The battery door of a hospital robot has a small flap that staff lift and pull to draw the battery out. This part is the flap's hinge. The door's plastic pocket is 117 mm wide between two side walls, each 2.5 mm thick, and nothing may stand out beyond their outer faces. The flap has a knuckle 2.8 mm wide close to each wall, 9 mm high, with room for a hole of up to 4 mm. The flap swings 78°. The usual pull is 40 N; a jammed battery may see 100 N. The door is wiped with disinfectant. Each robot has one, so 500 a year.

The load enters right beside the walls, so the hinge needs little strength. A jammed pull puts 50 N on each knuckle, about 2 mm from the wall: 100 N mm, or 38 MPa in a 3 mm pin. That diameter also leaves nearly 3 mm of plastic above and below its hole in the knuckle.

I use one straight pin right through instead of two stubs. It keeps both knuckles in line and goes in from one side. Its length is the pocket and both walls, 117 + 5 = 122 mm, so the ends are flush outside. A plain pin could slide out sideways and free the flap, so a drop of adhesive at each end bonds it into the walls, which are drilled 3.1 mm. The knuckles are drilled 3.2 mm and kept free of adhesive, so that they turn on the pin.

Bright 304 wire stands the disinfectant and needs no coating, which would wear in the hinge. It is cut to length and tumbled, so the ends do not scrape the drilled holes.

The part in build123d (millimetres):

```python
"""Flap pin."""

import math
from build123d import *

def tan(degrees):
    return math.tan(math.radians(degrees))


FLAP_W = 117
FLAP_PIN_D = 3
POCKET_WALL = 2.5
UP = (Align.CENTER, Align.CENTER, Align.MIN)


def rod(d, z0, z1, at=((0, 0),), plane=Plane.XY, mode=Mode.ADD, draft=0):
    """Round bosses from z0 to z1 on a plane; d holds at z0, and draft narrows them toward z1."""
    way, length = Rot(0 if z1 > z0 else 180, 0, 0), abs(z1 - z0)
    with Locations(*[plane.location * Pos(u, v, z0) * way for u, v in at]):
        if draft:
            return Cone(d / 2, d / 2 - length * tan(draft), length, align=UP, mode=mode)
        return Cylinder(d / 2, length, align=UP, mode=mode)


with BuildPart() as pin:
    rod(FLAP_PIN_D, 0, FLAP_W + 2 * POCKET_WALL)

result = pin.part
```
